Sheets like this one, stacked 100 mm long, form the core of a ten-pole servo motor with twelve coils, each wound on its own tooth. We need 564,000 a year.

Dimensions are from the shaft's axis:
- The core sits in a housing shrunk onto it, bored 169.75 mm, with 0.25 mm of interference.
- A 6 mm dowel at the bottom of the housing reaches in to radius 83.5 and sets the core's angle.
- The rotor turns inside, 100.2 mm across, with 0.9 mm of gap.
- Each coil has 57 turns, 1.5 mm over the enamel. The slots get a 0.25 mm lining, and a 3.2 mm needle winds through their mouths.
- Flux is about 2.1 mWb a pole, at 167 Hz in rated running.
- The rotor needs sheets of the same steel, 94 mm across, in nearly the same number.

At 167 Hz, 0.5 mm M400-50A is a fair balance of iron loss and price. More than half a million sheets a year pay for a progressive die, and the 102 mm bore leaves a disc large enough for the rotor's sheet.

A tooth sees about 2.0 mWb. At 15 mm wide and 97 mm of net steel that is 1.4 T. The yoke carries half a pole's flux through about 8.5 mm, or 1.3 T. Both leave some room for short overloads.

The slot's mouth is 4 mm, just enough for the 3.2 mm needle. The tooth tips thicken from about 1.6 mm at the mouth to 4 mm at the root, because they gather flux from the gap. The slot's floor peaks in the middle, which gives the coils room where the yoke can spare it.

The notch for the dowel is 6.4 wide and 2 deep. It lies behind a tooth, where the steel is deepest.

CAD program (CadQuery, mm):

```python
"""Stator lamination."""

import math
import cadquery as cq

PIN_D = 6
SHEET_T = 0.5
STATOR_D, STATOR_BORE, TEETH, TOOTH_W = 170, 102, 12, 15
TIP_UNDER, SLOT_FLOOR = 54.6, 74.3  # heights above the axis, on the tooth's flank
SLOT_MOUTH, TIP_SLOPE = 4, 23  # the mouth passes a winding needle of 3.2; the tips' undersides slope down to it
SLOT_R = 0.85
SLOT_PEAK_R = 12
NOTCH_W, NOTCH_DEEP = PIN_D + 0.4, 2


def polar(radius, degrees):
    return radius * math.cos(math.radians(degrees)), radius * math.sin(math.radians(degrees))


def turned(x, y, degrees):
    c, s = polar(1, degrees)
    return x * c - y * s, x * s + y * c


def lean(depth, degrees):
    return depth * math.tan(math.radians(degrees))


HALF_PITCH = 180 / TEETH


def outline(corners):
    """A closed wire from corners (x, y) or (x, y, radius), the first one sharp."""
    path = cq.Workplane("XY").moveTo(*corners[0][:2])
    for before, corner, after in zip(corners, corners[1:], corners[2:] + corners[:1]):
        x, y, radius = (*corner, 0)[:3]
        if not radius:
            path = path.lineTo(x, y)
            continue
        point = cq.Vector(x, y)
        back, on = ((cq.Vector(*c[:2]) - point).normalized() for c in (before, after))
        half = math.acos(back.dot(on)) / 2
        reach = radius / math.tan(half)
        start = point + back * reach
        middle = point + (back + on).normalized() * (radius / math.sin(half) - radius)
        end = point + on * reach
        path = path.lineTo(start.x, start.y).threePointArc((middle.x, middle.y), (end.x, end.y))
    return path.close()


def mirrored(half):
    """The whole outline from its right half."""
    return half + [(-c[0], *c[1:]) for c in reversed(half) if c[0]]


def beside_tooth(across, height):
    """A point by the flank of a tooth, as seen from the middle of the slot."""
    return turned(-across, height, -HALF_PITCH)


TIP_ROOT = beside_tooth(TOOTH_W / 2, TIP_UNDER)


def under_tip(x):
    """A point under a tooth's tip, x from the middle of the slot."""
    return x, TIP_ROOT[1] - lean(TIP_ROOT[0] - x, TIP_SLOPE)


def slot_wall():
    """Corners of half a slot: root of the tip, floor of the flank, peak."""
    return [
        (*TIP_ROOT, SLOT_R),
        (*beside_tooth(TOOTH_W / 2, SLOT_FLOOR), SLOT_R),
        (0, SLOT_FLOOR / math.cos(math.radians(HALF_PITCH)), SLOT_PEAK_R),
    ]


def slot_outline():
    return mirrored([(SLOT_MOUTH / 2, STATOR_BORE / 2 - 1), (*under_tip(SLOT_MOUTH / 2), 0.3), *slot_wall()])


def notch_outline():
    return mirrored([(NOTCH_W / 2, -STATOR_D / 2 - 0.6), (NOTCH_W / 2, NOTCH_DEEP - STATOR_D / 2, 0.3)])


sheet = cq.Workplane("XY").circle(STATOR_D / 2).circle(STATOR_BORE / 2).extrude(SHEET_T)

slot = outline(slot_outline()).extrude(SHEET_T)
for k in range(TEETH):
    sheet = sheet.cut(slot.rotate((0, 0, 0), (0, 0, 1), HALF_PITCH + k * 360 / TEETH))

sheet = sheet.cut(outline(notch_outline()).extrude(SHEET_T))

result = sheet
```
